The wrist link joins a servo arm's pitch joint to its roll joint. Datum: pitch axis, x toward the gripper, y left.
- Pitch servo: driven horn facing right at y −19.2, idler facing left at y 18, each 19.95 across with four M3 threads on a 14 mm circle. The idler slides 0.4 mm inward. The driven horn's centre screw has a head 5.7 across, which stands 1.65 mm out of the horn's face.
- Roll servo: shaft along x on the centreline, horn face at x 60.1. The case spans y 10.1 to −35.1, z ±12.35, with mounting faces at x 24.9 and 56.9. Two screw holes in the front face at y −29, z ±10.25.
- Its two lead sockets face back toward the pitch axis at y −13.8, z ±5.3, and must stay reachable.
- The forearm's end is 16.4 mm behind the axis, from z −19.7 to 16.3, with its outer edges chamfered 1.2 mm. The wrist swings 110.5° up and 101.5° down past it.
- Stall torque 2.9 N·m.
- Room temperature; 1000 a year, revised yearly.

The roll servo's tail sticks out to the right, 35 mm from the middle, so the two ears can't match. The left ear is 6.7 mm thick, close to its horn. The right one stands as far out as the servo's tail, with its outer face at y −35.3, and a hub and web reach in from it to the driven horn. At the web's neck, about 14 × 15 mm, stall gives 2900 / (14 × 15² / 6) = 5.5 MPa, taken as solid. The thinner box wall behind it is to be tested.

The servo slides in nose first from the right, into a box with walls of about 2.3 mm above and below. Two screws in the front hold it. A window in the back opens onto the lead sockets.

The box's upper and lower back edges are rounded to 6.5 mm, so they clear the forearm's end at both ends of the swing.

It is a PLA print, since a mould would last one revision. Standing on its left ear, it has strands along both ears, and the pocket opens upward.

CAD program (CadQuery, mm):

```python
"""Wrist."""

import math
import cadquery as cq

ROLL_X = 60.1  # the roll horn's face
SERVO_NOSE = 10.1
SERVO_W = 24.7
SERVO_CORE = 14.5
SERVO_DECK = 16
TOP_RIDGE = (10.4, 33, 14, 17.2)  # from, to, width, height
REAR_RIDGE = (16.5, 30, 18.3, 17.8)
MOUNT_PITCH = 20.5
MOUNT_TOP = 29
SPLINE_TOP = 17.9
HORN_PCD = 14
HORN_FACE = 19.2
HORN_PLATE = 2.5
IDLER_PLATE = 2.1
IDLER_H = 3.1
FORK_PLAY = 0.4
IDLER_FACE = SERVO_CORE + IDLER_H + FORK_PLAY
M3_POCKET = 4.8
M3_LENGTH = 6
M3_CLOSE, M3_CLEAR = 3.2, 3.4  # on the driven horn, for little backlash; on the idler, so that its screws find their threads
HORN_SEAT, IDLER_SEAT = HORN_FACE - HORN_PLATE + M3_LENGTH, IDLER_FACE - IDLER_PLATE + M3_LENGTH  # heads lie here, so that the tips end flush with the horns
SMALL_CLEAR = 2.2
SMALL_SEAT = 19.5  # a servo screw's head, from the servo's middle: 4.5 of thread in the case
FIT = 0.15  # a side, where the servo slides in
DECK_PLAY = 0.2  # behind the servo, which is screwed down on its horn side only
LEAD_IN = 0.5
SEAT_D, SEAT_DEPTH, SEAT_RIM, SEAT_LIP = 20.3, 0.8, 23, 17  # open recess with a lip that centres a horn
SEAT_RAMP = 0.75  # lead-in round a seat's leading half
WAY_W, WAY_DEPTH = 6.1, 1.9
HEAD_WAY = [(0, WAY_W / 2), (0.6, WAY_W / 2), (WAY_DEPTH, WAY_W / 4)]  # depth, half width
FUNNEL, FUNNEL_DEPTH = [(-12, 5.2), (-7.5, 3)], 1.4  # leads the head of the horn's centre screw into its way
DRIVER_HOLE = 3.2
FORK_GAP = 20.3  # from the middle to a fork's inner face
SOFT = 1  # radius of small edges
THROUGH = 120
EAR_R, EAR_LEFT, EAR_RIGHT, EAR_T, NECK_HALF = 12, 27, -35.3, 5, 6.2
BOX_TOP, BOX_HALF, BOX_EDGE, LIP_Y = 20.9, 14.8, 3, -23
LIP_X = ROLL_X - HORN_FACE + SMALL_SEAT
BOX_PLAN = [(16, EAR_RIGHT), (16, EAR_LEFT), (31, EAR_LEFT, 50), (44.5, 24.5, 9), (55, 7, 30), (LIP_X, LIP_Y, 20), (LIP_X, EAR_RIGHT)]
CHINE_TOP_Y, CHINE_FOOT, CHINE_R = 9, (47, 21), 10  # a slanting shoulder runs from the left ear's neck out to the upper and the lower face, and meets each along this line
BROW_R = 6.5  # the box's upper and lower back edges clear the forearm's end at both ends of the wrist's swing
BROW_Y, BROW_RISE = 15, 14  # from here to the left ear the box's back leans toward the pitch axis; degrees
EAR_WEB = [(0, 7.5), (17.5, 7.5, 6), (23, 12.5)]
BOX_NOTCH = [(41.5, 0), (47.5, 7.5, 8), (ROLL_X, 11), (ROLL_X, -11), (47.5, -7.5, 8)]
BOX_WINDOW, WINDOW_HALF, WINDOW_R = (-18, 1), 10.8, 1.5  # over the sockets
BOX_VENTS, BOX_VENT_L, BOX_VENT_W = [(33.5, -13), (46.5, -13)], 10, 14


def side(y):
    """Sketch in x and z at y; it extrudes toward -y."""
    return cq.Workplane("XZ", origin=(0, y, 0))


def across(x):
    return cq.Workplane("YZ", origin=(x, 0, 0))


def both(half):
    """A symmetric outline from its half."""
    return [*half, *[(u, -v, *r) for u, v, *r in reversed(half)]]


def span(u, v):
    return [(u[0], v[0]), (u[1], v[0]), (u[1], v[1]), (u[0], v[1])]


def outline(corners):
    """A sketch through the corners, rounded where they have a radius."""
    points = [c[:2] for c in corners]
    sketch = cq.Sketch().polygon(points + points[:1])
    for u, v, *radius in corners:
        if radius:
            sketch = sketch.reset().vertices(cq.selectors.NearestToPointSelector((u, v, 0))).fillet(radius[0])
    return sketch.reset()


def face_of(servo, height):
    """The plane at a height on a servo or horn, looking outward, x kept."""
    return cq.Plane(servo.origin + servo.zDir * height, servo.xDir, servo.zDir * math.copysign(1, height))


HORN_PITCH = HORN_PCD / math.sqrt(2)
TOP_MOUNTS = [(-MOUNT_TOP, -MOUNT_PITCH / 2), (-MOUNT_TOP, MOUNT_PITCH / 2)]
SERVO_5 = cq.Plane((ROLL_X - HORN_FACE, 0, 0), (0, 1, 0), (1, 0, 0))
PITCH_HORNS = cq.Plane.named("XZ")


def cut_servo_pocket(part, servo, mouth):
    """The servo's room with grooves for its ridges, open along the way it slides in; a lead-in lies mouth behind the shaft."""
    half = SERVO_W / 2 + FIT
    ends = (-THROUGH, SERVO_NOSE)
    room = cq.Workplane(face_of(servo, SERVO_DECK)).placeSketch(outline(span(ends, (-half, half))))
    part = part.cut(room.extrude(-2 * SERVO_DECK - DECK_PLAY))
    for (_, _, width, height), way in ((TOP_RIDGE, 1), (REAR_RIDGE, -1)):
        groove = cq.Workplane(servo).placeSketch(outline(span(ends, (-width / 2 - FIT, width / 2 + FIT))))
        part = part.cut(groove.extrude(way * (max(height, SPLINE_TOP) + 2 * FIT)))
    entry = cq.Plane(servo.origin - servo.xDir * mouth, servo.yDir, servo.xDir)
    flared = cq.Workplane(entry).rect(2 * (half + LEAD_IN), 2 * (SERVO_DECK + LEAD_IN))
    return part.cut(flared.extrude(2 * LEAD_IN, taper=45))


def add_horn_bosses(part, horns):
    """Bosses from a fork's inner faces to the horn and the idler, each with a lip on the link's side."""
    lip = outline(span((0, SEAT_RIM / 2), (-SEAT_LIP / 2, SEAT_LIP / 2)))
    for height in (HORN_FACE, -IDLER_FACE):
        base = cq.Workplane(face_of(horns, height)).workplane(offset=-SEAT_DEPTH)
        reach = SEAT_DEPTH + FORK_GAP - abs(height) + FIT
        boss = (
            base.circle(SEAT_RIM / 2).extrude(reach)
            .intersect(base.placeSketch(lip).extrude(reach))
            .union(base.circle(SEAT_D / 2 - FIT).extrude(reach))
        )
        part = part.union(boss)
    return part


def cut_horn_seats(part, horns):
    """A fork's recesses, open toward its end so that it slides over the horns, with their lead-ins and screw holes."""
    rim = SEAT_D / 2
    seat = outline(both([(-SEAT_RIM, rim), (rim, rim, rim - 0.01)]))
    ramp = [(rim - SEAT_RAMP - FIT, -FIT), (rim, -FIT), (rim, SEAT_RAMP)]
    for height, heads, hole in ((HORN_FACE, HORN_SEAT, M3_CLOSE), (-IDLER_FACE, -IDLER_SEAT, M3_CLEAR)):
        face = face_of(horns, height)
        part = part.cut(cq.Workplane(face).placeSketch(seat).extrude(-SEAT_DEPTH))
        radial = cq.Workplane(cq.Plane(face.origin, face.yDir, face.xDir))
        part = part.cut(radial.polyline(ramp).close().revolve(180, (0, 0, 0), (0, 1, 0)))
        part = part.cut(cq.Workplane(face).rarray(HORN_PITCH, HORN_PITCH, 2, 2).circle(hole / 2).extrude(M3_LENGTH))
        pockets = cq.Workplane(face_of(horns, heads)).rarray(HORN_PITCH, HORN_PITCH, 2, 2).circle(M3_POCKET / 2)
        part = part.cut(pockets.extrude(THROUGH / 6))
    face = face_of(horns, HORN_FACE)
    way = cq.Plane(face.origin + face.xDir * (WAY_W / 2), face.zDir, face.xDir)
    part = part.cut(cq.Workplane(way).placeSketch(outline(both(HEAD_WAY))).extrude(-SEAT_RIM))
    part = part.cut(cq.Workplane(face).placeSketch(outline(both(FUNNEL))).extrude(FUNNEL_DEPTH))
    return part.cut(cq.Workplane(face).circle(DRIVER_HOLE / 2).extrude(THROUGH / 6))


def ear(y, thickness):
    """A round ear with its neck, from y toward the right."""
    neck = (BOX_TOP, NECK_HALF)
    turn = math.atan2(neck[1], neck[0]) + math.acos(EAR_R / math.hypot(*neck))
    u, v = EAR_R * math.cos(turn), EAR_R * math.sin(turn)
    return (
        side(y)
        .moveTo(*neck)
        .lineTo(u, v)
        .threePointArc((-EAR_R, 0), (u, -v))
        .lineTo(BOX_TOP, -NECK_HALF)
        .close()
        .extrude(thickness)
        .faces("|Y")
        .edges("not >X")
        .fillet(SOFT)
    )


def wrist_box():
    """The servo box from outside: its upper and lower faces lean in to the left ear's neck, and its long edges are round."""
    shoulders = cq.Workplane("XY").box(THROUGH, 2 * THROUGH, 2 * BOX_HALF, centered=(False, True, True))
    for way in (1, -1):
        neck = cq.Vector(BOX_TOP, EAR_LEFT, way * NECK_HALF)
        high = cq.Vector(BOX_TOP, CHINE_TOP_Y, way * BOX_HALF)
        low = cq.Vector(*CHINE_FOOT, way * BOX_HALF)
        slope = cq.Plane(neck, low - high, (high - neck).cross(low - neck) * way)
        shoulders = shoulders.cut(cq.Workplane(slope).rect(4 * THROUGH, 4 * THROUGH).extrude(THROUGH))
    shoulders = (
        shoulders.edges(cq.selectors.ParallelDirSelector(low - high))
        .filter(lambda e: abs(e.Center().z) > BOX_HALF - 0.01)
        .fillet(CHINE_R)
    )
    plan = cq.Workplane("XY", origin=(0, 0, -THROUGH)).placeSketch(outline(BOX_PLAN)).extrude(2 * THROUGH)
    shoulders = (
        shoulders.intersect(plan)
        .faces()
        .filter(lambda f: abs(f.normalAt().z) < 0.01 and f.Center().x > BOX_TOP and f.Center().y > EAR_RIGHT + 0.1)
        .edges("not |Z")
        .fillet(BOX_EDGE)
    )
    brow = outline(both([(BOX_TOP, BOX_HALF, BROW_R), (THROUGH, BOX_HALF)]))
    rise = math.radians(BROW_RISE)
    box = side(BROW_Y).placeSketch(brow).extrude(THROUGH / 2)
    leaning = cq.Solid.extrudeLinear(
        box.faces(">Y").val(), cq.Vector(-math.sin(rise), math.cos(rise), 0) * (THROUGH / 4)
    )
    return box.union(cq.Workplane(obj=leaning)).intersect(shoulders)


half = SERVO_W / 2 + FIT
wrist = wrist_box().union(ear(EAR_LEFT, EAR_LEFT - FORK_GAP)).union(ear(EAR_RIGHT + EAR_T, EAR_T))

# the right ear stands out over the servo's tail, so a hub and a web reach in to the horn
hub_length = -EAR_RIGHT - FORK_GAP - SOFT
hub = side(-FORK_GAP).circle(SEAT_RIM / 2 - LEAD_IN / 2).extrude(hub_length)
web = side(-FORK_GAP).placeSketch(outline(both(EAR_WEB))).extrude(hub_length)
wrist = wrist.union(hub.union(web))
wrist = add_horn_bosses(wrist, PITCH_HORNS)

wrist = cut_servo_pocket(wrist, SERVO_5, -EAR_RIGHT)
wrist = wrist.cut(across(SERVO_5.origin.x).placeSketch(outline(span((LIP_Y, SERVO_NOSE), (-half, half)))).extrude(THROUGH))
wrist = wrist.cut(side(0).placeSketch(outline(BOX_NOTCH)).extrude(-EAR_LEFT))
window = [(y, z, WINDOW_R) for y, z in span(BOX_WINDOW, (-WINDOW_HALF, WINDOW_HALF))]
wrist = wrist.cut(across(BOX_TOP).placeSketch(outline(window)).extrude(SERVO_DECK))
for x, y in BOX_VENTS:
    vent = (
        cq.Workplane("XY", origin=(x, y, -BOX_HALF))
        .polyline([(BOX_VENT_L / 2, 0), (0, BOX_VENT_W / 2), (-BOX_VENT_L / 2, 0), (0, -BOX_VENT_W / 2)])
        .close()
        .extrude(2 * BOX_HALF)
    )
    wrist = wrist.cut(vent)

# clearance holes for the small screws in the servo's tail
screws = cq.Workplane(face_of(SERVO_5, SERVO_DECK)).pushPoints(TOP_MOUNTS).circle(SMALL_CLEAR / 2)
wrist = wrist.cut(screws.extrude(SMALL_SEAT - SERVO_DECK))
wrist = cut_horn_seats(wrist, PITCH_HORNS)

result = wrist
```
